Under the table of a 200 kN press stands a bin for slugs. This plate closes the front of the base and lets the bin out. Millimetres; y from the centre, z from the floor.

- Side plates: inner faces at y ±189.12. Soles at z 45.
- The table rests on a bed at z 760, milled after welding; the plate supports its front edge. Two ribs further back take the blow to the side plates.
- Bin: 300 wide, 140 high, drawn forward off a floor at z 110.
- A door covers z 62 to 598. Its latch at y -150, z 333 swings a tongue behind the plate, out to y -185.
- A cover above it takes M6 screws at y ±70, z 672.
- Two 30 x 30 arms carry hand buttons: one M6 screw each at y ±130, z 739, and an 8 mm dowel at z 726. Their sleeved wires enter at y ±130, z 655.
- Quantity: 60 a year.

The bin sets the window. At 340 x 480 mm it leaves 20 mm on either side of the bin and 340 mm above it for a hand. Its lower edge lies at z 110, level with the floor, so that the bin can slide out without being lifted. Corners of radius 25 all round would leave only 290 mm of that edge straight, and a bin 10 mm off centre would run into a corner 5 mm high. So the two lower corners have radius 5, which leaves 330 mm straight; the upper two have 25.

Beside the window a strip 19 mm wide remains. The latch's tongue reaches 15 mm behind it, so the door needs no separate keeper. Above the window the plate runs on for 170 mm, which backs the bed's edge and holds the arms and the cover.

I laser-cut it from 15.88 mm S235, which welds readily to the side plates. The top edge gets stock and is milled together with the bed.

M6 threads go straight into the plate, 2.6 diameters long. Each arm hangs on a single screw and could turn about it, so the dowel holes are reamed to 7.98 mm for a press fit. Two 24 mm holes pass the wires.

The model, in build123d:

```python
"""Front plate, laid flat: x is the brief's y, y is the height above the floor, and the front face is z = 0."""

from build123d import *

Z = Vector(0, 0, 1)
CUT = Mode.SUBTRACT
SIDES = (-1, 1)  # right, left
PLATE_16 = 15.88
SOLE = 45  # lower edge of this plate and the side plates, above the floor
HALF = 205  # over the side plates
INNER = HALF - PLATE_16
BED_Z = 760
SLUG_DOOR = (340, 480, 350)  # opening: wide, high, middle above the floor
APRON_SCREWS = [(s * 70, 672) for s in SIDES]
STATION_Y = 130
ARM_Z = 739
STATION_WIRE_Z = 655
ARM_PIN = (8, 90)
ARM_PIN_Z = ARM_Z - 13


def oblong(w, h, r=0, u=0, v=0):
    return [(u + a * w / 2, v + b * h / 2, r) for a, b in ((-1, -1), (1, -1), (1, 1), (-1, 1))]


def mirrored(half):
    """A closed outline from its half at positive u."""
    return [*half, *((-u, *rest) for u, *rest in reversed(half))]


def outline(plane, corners):
    """A sketch through corners (u, v) or (u, v, radius)."""
    with BuildSketch(plane) as sketch:
        Polygon(*[c[:2] for c in corners], align=None)
        for u, v, r in (c for c in corners if len(c) > 2 and c[2]):
            fillet(sketch.vertices().sort_by_distance((u, v, 0))[0], r)
    return sketch.sketch


def prism(plane, corners, depth, mode=Mode.ADD):
    extrude(outline(plane, corners), depth, dir=plane.z_dir, mode=mode)


def boss(starts, way, d, length, mode=Mode.ADD):
    with Locations(*[Plane(start, z_dir=way).location for start in starts]):
        Cylinder(d / 2, length, align=(Align.CENTER, Align.CENTER, Align.MIN), mode=mode)


def drill(starts, way, d, depth):
    boss(starts, way, d, depth, CUT)


def plate(corners, t, *holes):
    """A flat piece on z = 0. holes: (diameter, places) or a list of corners."""
    with BuildPart() as piece:
        prism(Plane.XY, corners, t)
        for hole in holes:
            if isinstance(hole, list):
                prism(Plane.XY, hole, t, CUT)
            else:
                drill([(u, v, 0) for u, v in hole[1]], Z, hole[0], t)
    return piece.part


def across(v0, v1, half=INNER):
    """A plate's outline from side plate to side plate."""
    return mirrored([(half, v0), (half, v1)])


w, h, z = SLUG_DOOR
window = [(u, v, 5 if v < z else r) for u, v, r in oblong(w, h, 25, v=z)]  # the bin slides out between the small lower corners

result = plate(across(SOLE, BED_Z), PLATE_16, window, (6, [*APRON_SCREWS, *((s * STATION_Y, ARM_Z) for s in SIDES)]), (24, [(s * STATION_Y, STATION_WIRE_Z) for s in SIDES]),
             (ARM_PIN[0] - 0.02, [(s * STATION_Y, ARM_PIN_Z) for s in SIDES]))
```
